Two gears of a servo turn on one thin steel pin that stands in a plastic deck. The pin alone would dent the plastic, so something has to hold it there.

- Pin: hardened and ground, 2 mm across. It must neither turn nor lift.
- Deck: glass-filled nylon, with a boss 9 mm across at this place. The part rests on a ledge, which is the datum; the boss ends 1.5 mm above it. The ledge has a 4.6 mm hole.
- The pin's lower end is 0.2 mm above the ledge, and has a 0.2 mm chamfer of its own.
- Side load on the pin at this end: about 140 N when the servo stalls.
- The lower gear stands on this part and runs against it in grease, at a height of 1.6 mm. It must not rub on the plastic.
- 100,000 a year.

Pressed straight into nylon, the pin would bear on about 1 mm of length: 140 / (2 x 1) = 70 MPa. A bush 6 mm across spreads the same load over about 6 x 1.1 mm, or 21 MPa, and leaves 1.5 mm of boss round it.

Brass turns quickly from bar, holds a press fit and is a good running face for a steel gear. The outside is knurled to bite into the nylon.

The bore is 1.98 mm, 0.02 tight on the pin, so the pin stays put. The bush is 1.6 mm long and stands 0.1 mm above the boss; the gear therefore runs on brass and clears the plastic.

All edges have 0.2 mm chamfers, inside and out, which start both presses. They also shorten the grip on the pin to about 1 mm, so the pin's height and hold should be checked after pressing.

The model, in CadQuery:

```python
"""Deck bush. Its outside is knurled; the knurl isn't drawn."""

import cadquery as cq

EDGE = 0.2
PRESS_METAL = 0.02
CENTRE_PIN_D = 2  # a gear pin
CENTRE_PIN_BUSH = 6  # the outside of its bush
DECK_BUSH_L = 1.6


def bored(profile, bore, mouth=EDGE):
    """A section closed by a through bore with a lead-in at both mouths."""
    length = profile[-1][1]
    return profile + [(bore / 2 + mouth, length), (bore / 2, length - mouth), (bore / 2, mouth), (bore / 2 + mouth, 0)]


def disc_profile(radius, length, edge):
    return [(radius - edge, 0), (radius, edge), (radius, length - edge), (radius - edge, length)]


DECK_BUSH = bored(disc_profile(CENTRE_PIN_BUSH / 2, DECK_BUSH_L, EDGE), CENTRE_PIN_D - PRESS_METAL)

result = cq.Workplane("XZ").polyline(DECK_BUSH).close().revolve(360, (0, 0), (0, 1))
```
